Rain, hose spray and wading water must stay out of a robot's drive compartment, whose lid is opened for service. This part seals that lid.
- Opening in the deck: 230 × 340 mm, corner radius 6. Its centre is the datum.
- Lid: flat 3 mm steel, 270 × 380 mm.
- Twelve M6 studs: X ±125 at Y ±60 and ±180; X ±50 at Y ±180.
- A metal spacer round each stud, 11 mm across and 4 mm high, sets the gap between lid and deck.
- Between studs the deck may dip 0.5 mm and the lid bow 0.1 mm.
- Hot surroundings; must recover after repeated opening.
- 200 needed a year.

The gap is fixed at 4 mm but can open to 4.6 between studs, so the seal needs far more spring than a solid rubber sheet offers. I use closed-cell silicone foam, 6 mm thick. It is squeezed by 2 mm at the spacers and still by 1.4 mm at the worst dip. Silicone also suits the heat.

Squeezed by a third of its thickness, the foam presses with about 0.1 MPa. Over roughly 23,000 mm² that is 2.3 kN, or some 190 N a stud, which a thin lid can carry.

The shape is a single frame, 270 × 380 mm outside and 230 × 340 inside, so there is no joint to leak. Its rim is 20 mm wide. Twelve 11 mm holes fit round the spacers and leave 4.5 mm of foam on each side. A steel-rule die cuts outline, opening and holes in one stroke.

CAD program (CadQuery, mm):

```python
"""Rear gasket. The centre of the deck's opening lies at X 0, Y 465, and the deck's top at Z 0."""

import cadquery as cq

GASKET_FREE = 6  # sponge, squeezed by 2 at the studs, and by 1.4 where the deck dips 0.5 and a lid bows 0.1 between them
SIDES = (1, -1)
REAR_HALF = 115
LID_LAP = 20
LID_STUD_X = 50
REAR_HATCH = (295, 635)
SPACER_D = 11


def lid_studs(hatch, half, end_x=LID_STUD_X):
    """Four down each side, two behind and two in front."""
    first, last = hatch[0] - LID_LAP / 2, hatch[1] + LID_LAP / 2
    rows = [(side * (half + LID_LAP / 2), first + k * (last - first) / 3) for k in range(4) for side in SIDES]
    return rows + [(side * end_x, y) for y in (last, first) for side in SIDES]


REAR_STUDS = lid_studs(REAR_HATCH, REAR_HALF)
half = REAR_HALF
hatch = REAR_HATCH
studs = REAR_STUDS
thickness = GASKET_FREE
hole = SPACER_D
openings = [(0, REAR_HALF, REAR_HATCH)]

plate = (
    cq.Workplane("XY")
    .center(0, sum(hatch) / 2)
    .rect(2 * (half + LID_LAP), hatch[1] - hatch[0] + 2 * LID_LAP)
    .extrude(thickness)
    .edges("|Z")
    .fillet(LID_LAP / 2)
)
for x, wide, (front, rear) in openings:
    plate = plate.cut(
        cq.Workplane("XY")
        .center(x, (front + rear) / 2)
        .rect(2 * wide, rear - front)
        .extrude(thickness)
        .edges("|Z")
        .fillet(6)
    )
plate = plate.cut(cq.Workplane("XY").pushPoints(studs).circle(hole / 2).extrude(thickness))

result = plate
```
